A robot toy rolls on its feet. Each foot is a two-part shell round a motor gearbox; this is the inner part of the left one.

Datum: the floor under the ankle, in the plane where both parts meet.
- Ankle: an 8.7 mm hole in the leg, 36 mm up; the leg's face is 20.7 mm from the plane.
- Gearbox: 3 mm pegs 32 mm ahead and 41.5 mm behind, 14 mm up, on a plate 2 mm past the plane, in the outer part.
- Its motor ends 25 mm from the plane, 13 mm ahead, and needs backing. Two 0.9 mm wires come down to it from the leg, and enter the foot's top 6.5 mm ahead of the ankle.
- Wheels: 28 mm, axle 24 mm behind and 14 mm up, 12.7 to 16.7 mm from the plane.
- Toe roller: 12 mm by 7 mm wide, on a 2 mm pin 50 mm ahead.
- Levelling link: hub 8 mm to each side of the plane, on a 3 mm pin 11 mm behind and 36 mm up. A 9 N spring hooks on beside it.
- The outer part has screw posts 44 mm ahead, 17 mm up, and on the ankle axis. They end 8 mm and 4 mm short of the plane.
- The other foot passes; the robot's centre plane is 41.5 mm away.
- Drops, and pushes of 50 N.
- 100,000 a year.

Everything in this foot hangs between two shells, so the inner one is mostly a set of seats. Injection moulded ABS gives them all in one shot, square to the seam. The wall is 2.2 mm, for drops and pushes, but the sole under the gearbox thins from 1.7 mm at the seam to about 1.3 mm, 13.5 mm in.

Bosses take the gearbox pegs, the roller's pin and the link's pin; the last is also the round on which the spring hooks. One more stands behind the motor, so a fall can't drive it out of its cradle.

The screw heads go on this side, where the other foot hides the front one and the leg covers the other; the leg comes off before the foot opens. One screw lies on the ankle axis. Its well runs out through the 8.4 mm trunnion, which cores it to a wall of about 1.4 mm and saves a separate place for the screw.

The sole lies 2.5 mm over the floor. Its openings for wheels and roller run out at the seam, and so need no slides. A small skid under the heel, 1.4 mm up, catches the robot when it leans back.

The model, in FreeCAD:

```python
"""Left foot inner."""

import FreeCAD as App
import Part
from FreeCAD import Vector
from math import copysign, cos, hypot, pi, radians, sin, tan

LEG_WALL = 2.2
KEY = 0.4  # how far bosses and ribs reach into a wall
DRAFT = 2  # outer faces of the shells
PEG_HOLE = 3.1
PILOT_D = 1.9
CLEAR_D = 2.6
WELL_D, WELL_BORE, WELL_FLOOR, SPIGOT = 7.4, 5.1, 1.5, 0.8
TAPER, PIN_DEPTH = 0.7, 16  # draft of bosses and their holes, and the deepest screw hole
FAR = 45  # deeper than any half shell
side = -1  # the inner half rises from the seam toward -x


def FRONT(u, v, h):
    """(x, z) with heights toward -y."""
    return Vector(u, -h, v)


def SIDE(u, v, h):
    """(y, z) with heights toward +x."""
    return Vector(h, u, v)


def SHOE(u, v, h):
    """(z, -y) with heights toward +x."""
    return Vector(h, -v, u)


def rect(u0, u1, v0, v1):
    return [(u0, v0), (u1, v0), (u1, v1), (u0, v1)]


def polar(r, angle, about=(0, 0)):
    return about[0] + r * cos(radians(angle)), about[1] + r * sin(radians(angle))


ANKLE_Z = 36
FOOT_X = 41.5
LINK_Y = 11  # levelling link behind hip and ankle
LINK_PIN_D = 3
TRUNNION_D = 8.4
BARREL_W = 20.5
LINK_X = 33.5
LINK_BOSS_D = 5.7
ANKLE_SPRING_X = 29.5  # hooked on the foot's boss for the link pin, and on the boss of the leg's lowest screw
SOLE = 2.5
FOOT_INNER = [  # forward of the ankle, sole, top, crest
    (-47, SOLE, 23, -15), (-42, SOLE, 30.5, -23.5), (-34, SOLE, 35, -28), (-20, SOLE, 36, -30.5), (0, SOLE, 36, -31.3),
    (24, SOLE, 36.3, -32.6), (37, SOLE, 36, -32.3), (47, SOLE, 33, -29.5), (55, SOLE, 27, -22.5), (60, SOLE, 19, -12)]
FOOT_FULL, FOOT_CREST = (2.8, 9, 2.2, 2.15), 6
TOE_CAP, TOE_CAP_FACE = [(-50, 2.7), (-61.8, 2.7), (-62, 14), (-58.6, 25), (-50, 27)], [(-3, 2), (11, 2), (11, 16.5), (6.5, 24.6), (-3, 25)]
INSTEP = [(8.3, 42.8, 0), (9.2, 42.6, 0.9), (20.5, 37.5, 1.1), (25.8, 31, 1.3), (27.6, 22, 1.5)]  # the guard ahead of the shin: x, its top, how far its face is set back
INSTEP_VENT = [(11.5, 40, 0.8), (19, 36.7, 0)]  # x, its top, its depth; it runs out toward the side
INSTEP_BAND = [(45, 30), (24, 30), (22.5, 25), (27, 16), (45, 16)]
BARREL_R, BARREL_TOP = 24, 46.5
FOOT_SCREWS = [(-44, 17), (0, ANKLE_Z)]  # from the inner side
WHEEL_Y = 24
WHEEL_D = 28
WHEEL_X = 12.7
WHEEL_W = 4
WHEEL_SLOT, SKID_LIFT = 26.6, 1.4  # the length of the sole's opening for them, and the heel skid's height over the floor
ROLLER_Y, ROLLER_D, ROLLER_W = -50, 12, 7
MODULE = 0.5
PINION_Z = 10
GEAR_Z = 27
STAGE = MODULE * (PINION_Z + GEAR_Z) / 2
PIN_D = 2
MOTOR_X = 2
GEARBOX_EARS = [(-56, 0), (17.5, 0)]


def facet(points):
    """A flat face with these corners."""
    return Part.Face(Part.makePolygon([*points, points[0]]))


def sewn(faces):
    """The solid that the faces enclose."""
    skin_faces = Part.makeCompound(faces)
    skin_faces.sewShape()
    return Part.Solid(skin_faces.Shells[0])


def contour(on, outline, height, inset=0.0):
    """The corners of a closed outline (u, v), drawn inward by inset."""
    points = [Vector(u, v, 0) for u, v in outline]
    hand = copysign(1, sum(a.cross(b).z for a, b in zip(points, points[1:] + points[:1])))
    corners = []
    for k, p in enumerate(points):
        a = (p - points[k - 1]).normalize()
        b = (points[(k + 1) % len(points)] - p).normalize()
        q = p + Vector(-a.y - b.y, a.x + b.x, 0) * (hand * inset / (1 + a.dot(b)))
        corners.append(on(q.x, q.y, height))
    return corners


def faceted(rings):
    """A ruled loft through contours whose straight edges are parallel, so that its facets are true planes."""
    faces = [facet(rings[0]), facet(rings[-1])]
    for low, high in zip(rings, rings[1:]):
        for k in range(len(low)):
            faces.append(facet([low[k - 1], low[k], high[k], high[k - 1]]))
    return sewn(faces)


def tiers(on, outline, levels, grow=0.0):
    """An outline raised through levels (height, inset): draft, steps and chamfers."""
    return faceted([contour(on, outline, height, inset - grow) for height, inset in levels])


def prism(on, outline, start, end, draft=1.0, grow=0.0):
    """An extrusion that narrows toward its end."""
    return tiers(on, outline, [(start, 0), (end, abs(end - start) * tan(radians(draft)))], grow)


def post(at, d, start, end, draft):
    """A round boss or hole of diameter d at its start; a negative draft widens it."""
    base, way = SIDE(*at, start), Vector(copysign(1, end - start), 0, 0)
    length = abs(end - start)
    cone = Part.makeCone(d / 2, d / 2 - length * tan(radians(draft)), length, base, way)
    cone.rotate(base, way, 17)  # keeps the seam clear of ribs and openings
    return cone


def turned(profile, at=(0, 0)):
    """A revolve of corners (radius, height) about an axis along x."""
    way = polar(1, 17)
    section = facet([SIDE(at[0] + r * way[0], at[1] + r * way[1], h) for r, h in profile])
    return Part.Solid(section.revolve(SIDE(*at, 0), Vector(1, 0, 0), 360))


def row_at(rows, v):
    """The sizes at v, on curves through the rows that never overshoot them."""
    rates = [[(q - p) / (b[0] - a[0]) for p, q in zip(a[1:], b[1:])] for a, b in zip(rows, rows[1:])]
    slopes = [rates[0], *([2 * p * q / (p + q) if p * q > 0 else 0 for p, q in zip(a, b)] for a, b in zip(rates, rates[1:])), rates[-1]]
    if not rows[0][0] < v < rows[-1][0]:
        k = 0 if v <= rows[0][0] else -1
        return [p + s * (v - rows[k][0]) for p, s in zip(rows[k][1:], slopes[k])]
    k = max(i for i, row in enumerate(rows) if row[0] <= v)
    step = rows[k + 1][0] - rows[k][0]
    t = (v - rows[k][0]) / step
    return [(1 + 2 * t) * (1 - t) ** 2 * a + t * (1 - t) ** 2 * step * p + t * t * (3 - 2 * t) * b + t * t * (t - 1) * step * q
            for a, b, p, q in zip(rows[k][1:], rows[k + 1][1:], slopes[k], slopes[k + 1])]


def skin_point(v, angle):
    """A point of the outside: a squared ellipse from seam to seam, leaning in by the draft."""
    u0, u1, top = row_at(FOOT_INNER, v)
    crest = u0 + FOOT_CREST
    edge, (at_crest, at_seam) = (u1, FOOT_FULL[-2:]) if angle < 90 else (u0, FOOT_FULL[:2])
    c, s = abs(cos(radians(angle))) ** at_crest, abs(sin(radians(angle))) ** at_seam
    rise = top * (s / (c + s)) ** (1 / at_seam)
    lean = 1 - 1.3 * tan(radians(DRAFT)) * abs(rise / (edge - crest))
    return Vector(crest + (edge - crest) * lean * (c / (c + s)) ** (1 / at_crest), v, rise)


def skin(offset=0.0):
    """The solid half body, grown by offset. It reaches a little past the seam, where it is trimmed later."""
    first, last = FOOT_INNER[0][0], FOOT_INNER[-1][0]
    count, sections = max(round((last - first) / 3.6), 16), []
    for k in range(count + 1):
        v = first - offset + (last - first + 2 * offset) * (k / count - 0.06 * sin(2 * pi * k / count))
        net = []
        for angle in (0, 3, *range(10, 171, 10), 177, 180):
            across = skin_point(v, min(angle + 1, 180)) - skin_point(v, max(angle - 1, 0))
            normal = (skin_point(v + 1.5, angle) - skin_point(v - 1.5, angle)).cross(across).normalize() * side
            flat = Vector(normal.x, 0, normal.z)
            net.append(skin_point(v, angle) + flat * (offset / max(flat.Length**2, 0.2)))
        past = -side * (2 - 0.5 * offset)
        for end, ahead in ((0, 1), (-1, -2)):
            way = net[end] - net[ahead]
            net[end] = net[end] + way * ((past - net[end].z) / way.z)
        tilt = tan(radians(DRAFT)) * (2 * (v - first) / (last - first) - 1)
        net = [SHOE(p.x, v - tilt * side * p.z, p.z) for p in net]
        arch = Part.BSplineCurve()
        arch.buildFromPolesMultsKnots(net, [4] + [1] * (len(net) - 4) + [4], [float(i) for i in range(len(net) - 2)], False, 3)
        sections.append(Part.Wire([arch.toShape(), Part.LineSegment(net[-1], net[0]).toShape()]))
    faces = Part.makeLoft(sections, True, False, False, 8).Faces
    underside = min(faces, key=lambda face: face.BoundBox.XLength)
    flat_underside = Part.makeFace(underside.OuterWire, "Part::FaceMakerBullseye").Faces
    return sewn([face for face in faces if not face.isSame(underside)] + flat_underside)


def past_seam():
    """All that lies on the other half's side of the seam."""
    return Part.makeBox(100, 200, 200, Vector(0, -100, -100))


def height_at(u, v):
    """How far the outside stands from the seam, over a point of the sketch plane."""
    u0, u1, _ = row_at(FOOT_INNER, v)
    low, high = 0, 180
    if not (u0 < u < u1 and FOOT_INNER[0][0] < v < FOOT_INNER[-1][0]):
        return 0
    for _ in range(14):
        middle = (low + high) / 2
        low, high = (middle, high) if skin_point(v, middle).x > u else (low, middle)
    return abs(skin_point(v, low).z)


def bevelled(outline, step, start):
    """A prism along the pull with a bevel of about 30 degrees where it crosses the skin, round a panel that is raised by step."""
    slope = 0.35 * step + 0.15
    points = []
    for a, b in zip(outline, outline[1:] + outline[:1]):
        n = int(hypot(b[0] - a[0], b[1] - a[1]) / 8) + 1
        points += [(a[0] + (b[0] - a[0]) * k / n, a[1] + (b[1] - a[1]) * k / n) for k in range(n)]
    foot_ring, top_ring = (contour(Vector, points, 0, inset) for inset in (-slope, slope))
    low = [max(height_at(p.x, p.y) - 0.45, start + 0.5) for p in foot_ring]
    high = [max(height_at(p.x, p.y) + step + 0.3, h + 0.4) for p, h in zip(top_ring, low)]
    rings = [[SHOE(p.x, p.y, side * h) for p, h in zip(ring, heights)]
             for ring, heights in ((foot_ring, [start] * len(points)), (foot_ring, low), (top_ring, high), (top_ring, [FAR] * len(points)))]
    corners = [rings[0], rings[3]]
    for k in range(len(points)):
        (a0, a1, a2, a3), (b0, b1, b2, b3) = ([ring[i] for ring in rings] for i in (k - 1, k))
        corners += [[a0, b0, b1, a1], [a1, b1, b2], [a1, b2, a2], [a2, b2, b3, a3]]
    return sewn([facet(face) for face in corners])


def panel(outline, step, start):
    """Raised armour: what the skin, grown by step, leaves inside the outline."""
    return skin(step).common(bevelled(outline, step, start))


def rooted(features, core, far_side):
    """Bosses and ribs, trimmed where they have entered the wall."""
    room = core.fuse(far_side)
    return [feature.common(room) for feature in features]


def boss(at, face, d, hole, depth=None):
    """A tube from its face out to the wall."""
    depth = depth or min(PIN_DEPTH * hole / PILOT_D, FAR)
    return post(at, d, face, face + side * FAR, -TAPER).cut(post(at, hole, face, face + side * depth, TAPER))


def well(at, face):
    """The tube that sinks a screw's head down to the boss of the other half."""
    return post(at, WELL_D, face - side * SPIGOT, face + side * FAR, -TAPER)


def well_bore(at, face):
    """Its bore: the socket for the boss, the screw's hole and the room for head and driver."""
    bore, floor = WELL_BORE / 2, face + side * WELL_FLOOR
    return turned([(0, face - side), (bore + 0.15, face - side), (bore - 0.05, face), (CLEAR_D / 2, face), (CLEAR_D / 2, floor), (bore, floor),
                   (bore + FAR * tan(radians(TAPER)), floor + side * FAR), (0, floor + side * FAR)], at)


def faced(profile, face):
    """A faceted lug across a seam, from its side and front views."""
    block = tiers(SIDE, profile, [(-side * 2.5, 0), (side * (face[1][0] - 2), 0.3), (side * (face[1][0] + 0.5), 2)])
    return block.common(prism(FRONT, [(side * x, z) for x, z in face], 0, 70, 0))


def foot(offset):
    """The inner foot half with the ankle's barrel and the instep guard."""
    barrel = turned([(0, -side * (2 - offset)), (BARREL_R + offset + 0.2, -side * (2 - offset)), (BARREL_R - 0.8 + offset, side * (10 + offset / 4)),
                     (BARREL_R - 4 + offset * 0.8, side * (16.6 + offset * 0.7)), (13.5 + offset / 4, side * (BARREL_W + offset)), (0, side * (BARREL_W + offset))], (0, ANKLE_Z))
    barrel = barrel.common(prism(SIDE, rect(-30, 30, 24 + offset, BARREL_TOP), -side * 6, side * 24, 1.5, offset))
    rings = [(offset - 2.3, INSTEP[0][1] + 0.2, -0.2), *((x + offset * k / 4, top, back) for k, (x, top, back) in enumerate(INSTEP))]
    guard = faceted([contour(SIDE, [(-31.5 - x / 50, 8), (-31.5 - x / 50, top), (back - 37.4, top), (back - 45, top - 11), (back - 45, 8)], side * x, -offset)
                     for x, top, back in rings])
    relief = [prism(SIDE, rect(-26, 34, SOLE + 1.7, 9), -side, side * 13.5, 1, offset + LEG_WALL)] if offset else []  # the sole is thinner under the gearbox
    return skin(offset).fuse([barrel, guard, *relief])


def foot_notches():
    """Openings at the seam: for wheels, roller, link and wires, and for the ankle spring."""
    openings = [(rect(WHEEL_Y - WHEEL_SLOT / 2, WHEEL_Y + WHEEL_SLOT / 2, 0, 7), WHEEL_X + WHEEL_W + 0.7),
                (rect(ROLLER_Y - 6.7, ROLLER_Y + 6.7, 0, 6.2), ROLLER_W / 2 + 0.7),
                (rect(-10, LINK_Y + 7.6, 42.5, 49), FOOT_X - LINK_X + 0.8),
                (rect(-3, LINK_Y + 3.5, 42.3, 49.2), FOOT_X - ANKLE_SPRING_X + 4.5)]
    return [prism(SIDE, outline, -side, side * depth, 3) for outline, depth in openings]


def instep_vent():
    """A sunk facet in the guard's slanted face."""
    rings = []
    for x, top, depth in INSTEP_VENT:
        crest, back = (a + (b - a) * (x - INSTEP[1][0]) / (INSTEP[2][0] - INSTEP[1][0]) for a, b in zip(INSTEP[1][1:], INSTEP[2][1:]))
        corners = [(top, -depth + 0.02), (top - 3.4, -depth + 0.02), (top - 3.4, 1), (top, 1)]
        rings.append(contour(SIDE, [polar(out, 145, (back - 37.4 - (crest - z) * 7.6 / 11, z)) for z, out in corners], side * x))
    return faceted(rings)


FOOT_WELLS = [(FOOT_SCREWS[0], 8), (FOOT_SCREWS[1], 4)]


def make_left_foot_inner():
    axle = (WHEEL_Y, WHEEL_D / 2)
    part = foot(0)
    part = part.fuse(faced(TOE_CAP, TOE_CAP_FACE))
    part = part.fuse(panel(INSTEP_BAND, 0.6, -3))
    part = part.cut(instep_vent())
    part = part.fuse(turned([(0, side * 19.5), (TRUNNION_D / 2, side * 19.5), (TRUNNION_D / 2, side * 24), (TRUNNION_D / 2 - 0.4, side * 24.4), (0, side * 24.4)], (0, ANKLE_Z)))
    part = part.fuse(prism(SIDE, [(40, 3.6), (41, SKID_LIFT), (46, SKID_LIFT), (46.5, 3.6)], -side, side * 4, 2))  # heel skid
    part = part.cut([foot(-LEG_WALL), past_seam()])
    inside = [*(boss((axle[0] + y, axle[1]), MOTOR_X, 5.3, PEG_HOLE + 0.04) for y, _ in GEARBOX_EARS),
              prism(SIDE, rect(axle[0] + GEARBOX_EARS[1][0] + 1.7, 50, axle[1] - 1.9, axle[1] + 1.9), side * 0.3, side * 30, -TAPER),  # joins the rear one to the heel
              boss((LINK_Y, ANKLE_Z), side * (FOOT_X - LINK_X + 0.15), LINK_BOSS_D, LINK_PIN_D + 0.28),
              boss((ROLLER_Y, ROLLER_D / 2), side * (ROLLER_W / 2 + 0.3), PIN_D + 2.2, PIN_D + 0.12, 4.3),
              *(well(at, face) for at, face in FOOT_WELLS),
              boss((axle[0] - 4 * STAGE, axle[1]), MOTOR_X - 27.1, 7, 4.4)]  # the last backs the motor
    part = part.fuse(rooted(inside, foot(KEY - LEG_WALL), past_seam()))
    holes = foot_notches() + [well_bore(at, face) for at, face in FOOT_WELLS]
    return part.cut(holes).removeSplitter()


result = make_left_foot_inner()
Part.show(result)
```
